Main half of a pluggable optical transceiver's housing; 500,000 a year. It shields, sheds heat at 70 °C and carries everything. In mm, x runs rearward from the cage stop, z towards the belly.

- Shell: z 2.1 to 10.65, 13.55 wide, to x 47.5. The other half closes at z 8.1, rising to 10.05 between x -1.2 and -3.4, catches at x 34.5 to 36.2, and has M1.4 x 3 thread-forming screws at x -2.95, y ±4.8, heads at z 12.15.
- LC ports from x -9.5: 4.65 to 4.75 square for 10 mm, axes y ±3.125, z 5.85, catches at x -8.3.
- Optical barrels 2.9 diameter; retainer 11.8 wide, x 2.9 to 4.6. Behind it a soft gasket, 10.8 to 11.2 wide from z 3.5 to 8.2, fills x 4.6 to 5.9; then come the barrels' plastic collars, 4.4 diameter to x 7, and their cans, 5.4 diameter to x 9.6, which must not touch the case.
- Board: underside z 7.4, 11.7 wide from x 12, 9.2 wide from x 29.7 to 44.3.
- Handle: turns at x -7.6, z 10.2, on 1.4 holes; arms 13.1 apart inside; hooks at y ±3.75 to 4.05 work the rocker; held shut at z 0.6.
- Latch rocker: 0.9 axle at x -2.6, z 11.1, pushing rearward with 90 N; bar x -9.3 to -7, underside z 9.65; tail 3.6 wide to x 3.8, sinking by 10°; spring 1.3 diameter, foot at x 1.55, z 5.5.
- Shield strip 0.07 thick, x 0.3 to 9.75, flush but for its spring fingers; on each side a tongue 1.5 wide, rooted at x 6.25, z 6.375, is bent 0.4 into the case.

So many seats in one piece, at this volume, call for a casting. I choose zinc, which fills the 0.6 mm side walls, with slides for the ports and both sides, then nickel.

The ports set the finest draft. Over 10 mm, 0.5° would eat 0.17 mm of a 0.1 mm tolerance; 0.25° gives 4.74 down to 4.66. Windows behind the catches let the plugs' ears rise.

The screw holes are cored blind and end at z 8.65, 0.45 mm above the ports, so no chip falls in. The axle's seats have solid rear walls: 90 N on two lengths of 1.45 mm is 34 MPa. A rib in front carries the rocker's bar.

The handle's pivots are cast on the cheeks, ramped so that the arms snap on. A 0.22 mm tooth under the nose clicks the handle shut.

Four ledges carry the board, a step behind the retainer takes the plugs' push, and rear hooks hold the other half. A shallow waist takes the shield strip.

The model, in FreeCAD:

```python
"""Body."""

import FreeCAD as App
import Part
from FreeCAD import Vector
from math import radians, sin, tan

WIDTH, HEIGHT, LENGTH = 13.55, 8.55, 47.5
HALF = WIDTH / 2
BACK = 2.1  # z of the face opposite the latch; nose and bail keep above z = 0
BELLY, MIDDLE = BACK + HEIGHT, BACK + HEIGHT / 2
SEAM, EDGE_R, CORNER_R = 8.1, 0.4, 0.3
OPENING_X, INSIDE = 37.1, 6.15  # the opening for the host's connector: its start and half its width
TAPER_X, TAPER = 42, 1
LIP_X, LIP_Z = 46.2, 5.1
HOOK_X = 34.5
HOOK_Z = 9.8
TOE_TIP = 36.2
HOOK_SLOT = [(HOOK_X, HOOK_Z), (TOE_TIP + 0.4, HOOK_Z - 0.5, 0.3), (TOE_TIP + 0.4, SEAM + 0.3, 0.5), (TOE_TIP - 0.1, SEAM)]
FLOOR = 2.9
DECK = 8.9
WALL_X = 35.9
DRAFT, FINE_DRAFT = 2, 0.5
PLAY = 0.1
FRONT, SHOULDER, BRIDGE_X = -9.5, -5.2, (-3.2, -1.2)
NOSE_LOW, NOSE_SEAM, BOSS_TOP = 0.8, 10.05, 12.15
NOSE_HALF, CHANNEL, SLOPE_X, SLOPE = 6.8, 3.05, -3.7, 0.5
SEAM_CURVE = [(0, SEAM), (-1.2, SEAM, 1.5), (-3.4, NOSE_SEAM, 1.5), (SHOULDER, NOSE_SEAM)]
SCREWS = [(-2.95, 4.8), (-2.95, -4.8)]
SCREW_LENGTH = 3
PILOT_D, PILOT_END = 1.3, BOSS_TOP - SCREW_LENGTH - 0.5  # blind, so that no chip falls into a port
PAD_X, PAD_HALF, PAD_TOP = (-4.45, -0.7), 6, BOSS_TOP - 0.6  # pads for the screws under the cover's bosses
PORT, PORT_Y, PORT_Z = 4.7, 6.25 / 2, 5.85
PORT_DRAFT = 0.25  # keeps the ports within 4.65 to 4.75 from end to end
CATCH_X, LATCH_ROOT, BAY_END = FRONT + 1.2, -0.8, 0.5
THROAT, WINDOW_L, WINDOW_W = 2.3, 3.6, 4.55  # the window lets the plug's sloping latch rise behind the catch
WINDOW_END, WINDOW_WALL = CATCH_X + WINDOW_L, 0.6
BARREL_D = 2.9
BULKHEAD = 2.9
CAN_X = (7, 9.6)
RETAINER_X = (3.6, 4.6)
CRADLE_X, CRADLE_HALF, CRADLE_Z = CAN_X[0] - 0.4, 5.55, 3.6  # 0.05 off the barrels' plastic collars, so that no can reaches the case
PIVOT_X, PIVOT_Z, PIVOT_D = -7.6, 10.2, 1.25
BAIL_T = 0.3
BAIL_HALF = 6.85
CHEEK, LUG_T, LUG_R = BAIL_HALF - BAIL_T - PLAY, 1.3, 0.9
EAR_HALF = 0.95
CAM_Y = 3.75
STRAP_Z = -9.9
STRAP_X = (-0.2, 2.55)
NAIL_X, NAIL_HALF, NAIL_Z = WINDOW_END + WINDOW_WALL, 5, 1.55
DETENT_H, DETENT_ANGLE, DETENT_HALF = 0.22, 20, 0.7
BAR_X = (-9.3, -7)
BAR_HALF = 3.6
TAIL_HALF = 1.8
ROCKER_Z = BELLY - 1
POCKET_HALF = 2.05
REST_X, REST_HALF = (-9, -7.4), 3  # a rib under the bar, which sets how high the rocker's catch for the cage stands, and bears a finger's pinch
AXLE_X, AXLE_D, AXLE_HALF = -2.6, 0.9, 3.4
AXLE_Z = PAD_TOP - AXLE_D / 2  # beyond the cage's tongue, so that a pull presses the rocker on its rest
SPRING_X = 1.55
SPRING_SEAT = 5.5
WELL_X, WELL_D, TAIL_ROOM = SPRING_X - 0.1, 1.65, 0.7  # the spring's top swings forward as the rocker's tail sinks
COLLAR_R = 0.4
WAIST_X = 9.95
WAIST = 0.1
SIDE_WAIST = 0.08
COLLAR_HALF, COLLAR_LOW, COLLAR_TOP = HALF - SIDE_WAIST, BACK + WAIST, BELLY - WAIST  # its inside
SIDE_LANCE = (6.25, MIDDLE)
LANCE_W = 1.5
LANCE_L = 0.9
LANCE_DEPTH, TAB_ROOM = 0.4, 0.1  # pockets under the tabs
BOARD_T = 1
BOARD_TOP = BELLY - 2.25
TONGUE_HALF = 4.6
BOARD_Z = BOARD_TOP - BOARD_T
TONGUE_X = 29.7
LEDGES_X, LEDGE_Y = [(18.1, 19.9), (28, 29.3)], 5.2
BOARD_GAP = 0.25  # between its tracks and the rear wall, above and below


def outline(corners, inset=0):
    """A closed wire from corners (u, v), or (u, v, radius) where they are rounded; an inset moves all its sides inwards."""
    points = [Vector(c[0], c[1], 0) for c in corners]
    triples = list(zip(points[-1:] + points[:-1], points, points[1:] + points[:1]))
    area = sum(before.cross(point).z for before, point, after in triples)
    arcs = []
    for (before, point, after), corner in zip(triples, corners):
        back, ahead = (before - point).normalize(), (after - point).normalize()
        bisector, half = (back + ahead).normalize(), back.getAngle(ahead) / 2
        side = 1 if ahead.cross(back).z * area > 0 else -1  # -1 where the corner points into the outline
        tip = point + bisector * (side * inset / sin(half))
        radius = corner[2] - side * inset if len(corner) == 3 else 0
        reach = radius / tan(half)
        middle = tip + bisector * (radius / sin(half) - radius)
        arcs.append((tip + back * reach, middle, tip + ahead * reach))
    edges = []
    for i, (start, middle, end) in enumerate(arcs):
        edges.append(Part.makeLine(arcs[i - 1][2], start))
        if len(corners[i]) == 3:
            edges.append(Part.Arc(start, middle, end).toShape())
    return Part.Wire(edges)


def mirrored(side):
    """The corners of one side, and of the other on the way back."""
    return side + [(u, -v, *r) for u, v, *r in reversed(side)]


def both_sides(shape):
    """A shape and its mirror image across the centre line."""
    return shape.fuse(shape.mirror(Vector(0, 0, 0), Vector(0, 1, 0)))


def block(xs, ys, zs):
    size = [abs(b - a) for a, b in (xs, ys, zs)]
    return Part.makeBox(*size, Vector(min(xs), min(ys), min(zs)))


def blocks(xs, ys, zs):
    """A block on either side of the centre line."""
    return both_sides(block(xs, ys, zs))


def across(corners, half, depth=None):
    """A side view, extruded to both sides, or from one side to a depth."""
    face = Part.Face(outline(corners)).rotated(Vector(0, 0, 0), Vector(1, 0, 0), 90)
    return face.translated(Vector(0, half, 0)).extrude(Vector(0, -(depth or 2 * half), 0))


def plan(corners, start, end, taper=0):
    """A plan view, extruded from one level to another; it narrows on the way by its taper."""
    first = outline(corners).translated(Vector(0, 0, start))
    if not taper:
        return Part.Face(first).extrude(Vector(0, 0, end - start))
    last = outline(corners, abs(end - start) * tan(radians(taper))).translated(Vector(0, 0, end))
    return Part.makeLoft([first, last], True, True)


def lengthwise(corners, start, end, taper=0):
    """A front view with corners (y, z), extruded from one x to another."""
    return plan(corners, start, end, taper).rotated(Vector(0, 0, 0), Vector(1, 1, 1), 120)


def oblong(xs, ys, *radius):
    return [(xs[0], ys[0], *radius), (xs[1], ys[0], *radius), (xs[1], ys[1], *radius), (xs[0], ys[1], *radius)]


def side_edges(solid, half, xs, zs):
    """The edges of its flat sides that have their middles within a range."""
    edges = []
    for edge in solid.Edges:
        c = edge.CenterOfMass
        if abs(abs(c.y) - half) < 1e-4 and xs[0] <= c.x < xs[1] and zs[0] <= c.z < zs[1]:
            edges.append(edge)
    return edges


def cored_hole(places, diameter, top, bottom, taper):
    end = diameter / 2 - (top - bottom) * tan(radians(taper))
    return Part.makeCompound(
        [Part.makeCone(diameter / 2, end, top - bottom, Vector(x, y, top), Vector(0, 0, -1)) for x, y in places]
    )


def pocket(side, floor, radius=CORNER_R, taper=DRAFT):
    """One side of a plan view, mirrored and sunk from the belly with draft; the floor's edges are rounded."""
    room = plan(mirrored(side), BELLY, floor, taper)
    if radius:
        room = room.makeFillet(radius, [e for e in room.Edges if e.CenterOfMass.z < floor + 1e-4])
    return room


def make_waist():
    """The room round the shell in which the collar lies."""
    core = lengthwise(oblong((-COLLAR_HALF, COLLAR_HALF), (COLLAR_LOW, COLLAR_TOP), COLLAR_R), 0, WAIST_X)
    return block((0, WAIST_X), (-NOSE_HALF, NOSE_HALF), (0, BELLY)).cut(core)


def make_bay():
    """The room for one LC plug, its latch and the nose of a barrel, about the optical axis."""
    mouth = PORT + (BAY_END - FRONT) * tan(radians(PORT_DRAFT))
    port = lengthwise(oblong((-mouth / 2, mouth / 2), (-mouth / 2, mouth / 2), CORNER_R), FRONT, BAY_END, PORT_DRAFT)
    width, height = THROAT - 0.2, THROAT + 0.3
    throat = lengthwise(
        oblong((-width / 2, width / 2), (-PORT / 2 - height / 2, -PORT / 2 + height / 2), CORNER_R),
        LATCH_ROOT, FRONT, -FINE_DRAFT,
    )
    barrel = Part.makeCylinder(
        (BARREL_D + PLAY) / 2, BULKHEAD - BAY_END + 0.1, Vector(BAY_END, 0, 0), Vector(1, 0, 0)
    )
    return (
        port.fuse(throat)
        .fuse(block((FRONT, CATCH_X + PLAY), (-THROAT / 2, THROAT / 2), (-PORT_Z, 0)))
        .fuse(barrel)
    )


# Shell, with a hook over each of the cover's toes and a pocket for each side tongue of the collar
body = across([(0, BACK), (TAPER_X, BACK), (LENGTH, BACK + TAPER), (LENGTH - 0.1, BELLY - TAPER, EDGE_R), (TAPER_X, BELLY),
               (HOOK_X, BELLY), *HOOK_SLOT, (0, SEAM)], HALF)
body = body.makeFillet(EDGE_R, side_edges(body, HALF, (0, LENGTH), (0, BACK + TAPER)))
body = body.makeFillet(EDGE_R / 2, side_edges(body, HALF, (OPENING_X, LENGTH), (LIP_Z, BELLY + 1)))
body = body.cut(make_waist())
body = body.cut(blocks((SIDE_LANCE[0] - LANCE_L - TAB_ROOM, SIDE_LANCE[0] + TAB_ROOM), (COLLAR_HALF - LANCE_DEPTH, HALF),
                       (MIDDLE - LANCE_W / 2 - TAB_ROOM, MIDDLE + LANCE_W / 2 + TAB_ROOM)))

# Nose; its front is narrower, and rounded so that the bail's strap swings past
nose = across([(FRONT, NOSE_LOW + 0.6, 1.8), (SHOULDER, NOSE_LOW), (SLOPE_X, NOSE_LOW), (SLOPE_X, DECK), (FRONT, DECK)], CHEEK)
nose = nose.makeChamfer(BAIL_T, side_edges(nose, CHEEK, (FRONT, 0), (0, NOSE_LOW + 0.3)))
nose = nose.fuse(across([(SHOULDER, NOSE_LOW, 1.3), (SLOPE_X, NOSE_LOW), (0, NOSE_LOW + SLOPE, CORNER_R), *SEAM_CURVE], NOSE_HALF))
body = (
    body.fuse(nose)
    .fuse(block((SHOULDER, RETAINER_X[0]), (-PAD_HALF, PAD_HALF), (SEAM, DECK)))
    .fuse(blocks(PAD_X, (CHANNEL, PAD_HALF), (DECK, PAD_TOP)))
    .cut(block((SHOULDER, 0), (-CHANNEL, CHANNEL), (DECK, BOSS_TOP)))
    .fuse(blocks((BAR_X[1] + 0.3, SHOULDER), (CHANNEL, BAR_HALF), (DECK, ROCKER_Z + PLAY)))
)

# A rib on which the shut strap lies, the tooth before its front edge, and the recess under its lip
edge, seat, flank = PIVOT_X + STRAP_X[0], PIVOT_Z + STRAP_Z + BAIL_T, 1 / tan(radians(DETENT_ANGLE))
crest = edge - DETENT_H * flank
body = body.fuse(across([(NAIL_X, NAIL_Z), (NAIL_X, seat), (edge, seat), (crest, seat - DETENT_H, CORNER_R),
                         (crest - 0.6, seat - PLAY, CORNER_R), (crest - 0.7, BACK)], DETENT_HALF))
body = body.cut(plan(mirrored([(NAIL_X, NAIL_HALF, 1), (1, NAIL_HALF)]), 0, NAIL_Z, DRAFT))

# Lugs with ledges that stop the bail's ears, and pivots with a ramp that spreads its arms as it snaps on
ledge, tip = PIVOT_Z - EAR_HALF, PIVOT_X - PIVOT_D / 2
lug = across([(FRONT, DECK), (SHOULDER, DECK), (SHOULDER, ledge), (PIVOT_X + 1, ledge),
              (PIVOT_X + 1, PIVOT_Z + LUG_R, LUG_R), (FRONT, PIVOT_Z + LUG_R, LUG_R)], CHEEK, LUG_T)
pivot = Part.makeCylinder(PIVOT_D / 2, BAIL_HALF - CHEEK, Vector(PIVOT_X, CHEEK, PIVOT_Z), Vector(0, 1, 0))
pivot = pivot.cut(plan([(tip, CHEEK + PLAY / 2), (PIVOT_X - 0.15, BAIL_HALF), (tip, BAIL_HALF)], DECK, BOSS_TOP))
body = body.fuse(both_sides(lug.fuse(pivot)))

# The rocker's rest, and seats for its axle, whose rear walls bear the pull
front, rear, low = AXLE_X - AXLE_D / 2 - PLAY, AXLE_X + AXLE_D / 2, PAD_TOP - AXLE_D - PLAY
body = (
    body.fuse(plan(oblong(REST_X, (-REST_HALF, REST_HALF)), DECK, ROCKER_Z, DRAFT))
    .fuse(blocks((rear, BRIDGE_X[1]), (TAIL_HALF + 1.5 * PLAY, CHANNEL), (DECK, PAD_TOP)))
    .cut(across([(rear, PAD_TOP), (rear, low), (front, low), (front, AXLE_Z), (front - 0.3, PAD_TOP)], AXLE_HALF + PLAY))
)

# Room for its tail and for the bail's hooks, also while the arms are spread; the spring's well and the screws' holes
body = (
    body.cut(across([(0, DECK), (BULKHEAD, DECK), (BULKHEAD, DECK - TAIL_ROOM)], POCKET_HALF))
    .cut(blocks((FRONT, PIVOT_X + 0.2), (CAM_Y - 0.25, CAM_Y + 2 * BAIL_T + 0.15), (PORT_Z, DECK)))
    .cut(cored_hole([(WELL_X, 0)], WELL_D, DECK, SPRING_SEAT, DRAFT / 2))
    .cut(cored_hole(SCREWS, PILOT_D, PAD_TOP, PILOT_END, DRAFT / 2))
)

# Rooms for the retainer, the gasket and the board, which lies on four ledges and, by its bare edges, on the rear wall
room, gap = (CRADLE_X, INSIDE), TONGUE_HALF + 0.2
ledges = [c for a, b in LEDGES_X for c in ((a, INSIDE), (a, LEDGE_Y, CORNER_R), (b, LEDGE_Y, CORNER_R), (b, INSIDE))]
lean = (BELLY - FLOOR) * tan(radians(FINE_DRAFT))
body = (
    body.cut(pocket([(BULKHEAD - lean - 0.02, PAD_HALF + PLAY), (RETAINER_X[1] + lean, PAD_HALF + PLAY)], FLOOR, 0, FINE_DRAFT))
    .cut(pocket([(RETAINER_X[0], CRADLE_HALF), (CAN_X[1], CRADLE_HALF)], CRADLE_Z))
    .cut(pocket([room, *ledges, (WALL_X, INSIDE)], FLOOR))
    .cut(pocket([room, (WALL_X, INSIDE), (WALL_X, gap), (LENGTH, gap)], BOARD_Z, 0))
    .cut(pocket([(TONGUE_X, gap - 0.5), (LENGTH, gap - 0.5)], BOARD_Z - BOARD_GAP, 0))
    .cut(pocket([room, (LENGTH + 1, INSIDE)], SEAM, 0))
)

# Room for the host's connector
body = (
    body.cut(pocket([(OPENING_X - 0.15, INSIDE), (LENGTH + 1, INSIDE)], LIP_Z))
    .cut(pocket([(OPENING_X - 0.15, INSIDE - CORNER_R), (LIP_X, INSIDE - CORNER_R, 0.8)], FLOOR + 0.7))
)

# LC ports: the plug's latch passes the throat, and its ears catch in the window
bay = make_bay()
for y in (PORT_Y, -PORT_Y):
    body = body.cut(bay.translated(Vector(0, y, PORT_Z)))
    body = body.cut(plan(oblong((CATCH_X, WINDOW_END), (y - WINDOW_W / 2, y + WINDOW_W / 2)), NOSE_LOW, PORT_Z, FINE_DRAFT))

result = body.removeSplitter()
Part.show(result)
```
